A bench microscope has a fine focus knob on either side, and this part joins both knobs to the small gear that drives a reduction train at the right. Measured from mid-width, it turns inside a hollow shaft with a 3.2 mm bore, from 70.2 mm left to 63.2 mm right; next an idler gear with a 3.12 mm bore runs freely on it up to 73.75 mm, then the driving gear, with a 2.52 mm bore, sits from 73.8 to 78.9 mm, and each knob has an M2.5 thread, 5 mm deep, that starts 78.9 mm out. The knobs put in at most 7 N mm, one division of their scale is 3.6 degrees, the gears go on from the right end, and we need 2,000 a year.

The shaft has to slide through a 3.2 mm bore 133 mm long, so nothing on it is thicker than 3 mm. I take bright 3 mm rod of free-cutting steel and machine only its ends: a rod 56 diameters long would bend away from a turning tool, and the drawn surface already serves as the bearing.

From the left knob to the gear, 7 N mm twists it by 7 x 153 / (79,000 x 7.95) = 0.0017 rad. That is 0.1 degree, against 3.6 for a division.

At the right a knurled 2.56 mm seat grips the gear's 2.52 mm bore, which still passes over the M2.5 thread. The step up to 3 mm stops the gear at 73.8 mm and leaves 0.05 mm between it and the idler. Each end has 4.2 mm of M2.5 thread behind a 0.8 mm relief, so that the knob screws fully home. The steel is blackened.

CAD program (FreeCAD, mm):

```python
"""Fine shaft."""

import FreeCAD as App
import Part
from FreeCAD import Vector

FINE_PINION_X = 73.8
FINE_SEAT = 78.9


def turned(*profile):
    """A round piece from (diameter, z) points."""
    points = [Vector(d / 2, 0, z) for d, z in profile]
    face = Part.Face(Part.makePolygon(points + points[:1]))
    return face.revolve(Vector(0, 0, 0), Vector(0, 0, 1), 360)


edge = 0.2  # chamfer on both tips and on the left 3 mm shoulder; the other edges stay square

end = [
    (1.9, FINE_SEAT),
    (1.9, FINE_SEAT + 0.8),
    (2.5, FINE_SEAT + 0.8),
    (2.5, FINE_SEAT + 5 - edge),
    (2.5 - 2 * edge, FINE_SEAT + 5),
    (0, FINE_SEAT + 5),
]

result = turned(
    (3 - 2 * edge, -FINE_SEAT),
    (3, -FINE_SEAT + edge),
    (3, FINE_PINION_X),
    (2.56, FINE_PINION_X),
    (2.56, FINE_SEAT),
    *end,
    *[(d, -z) for d, z in end[::-1]],
)
Part.show(result)
```
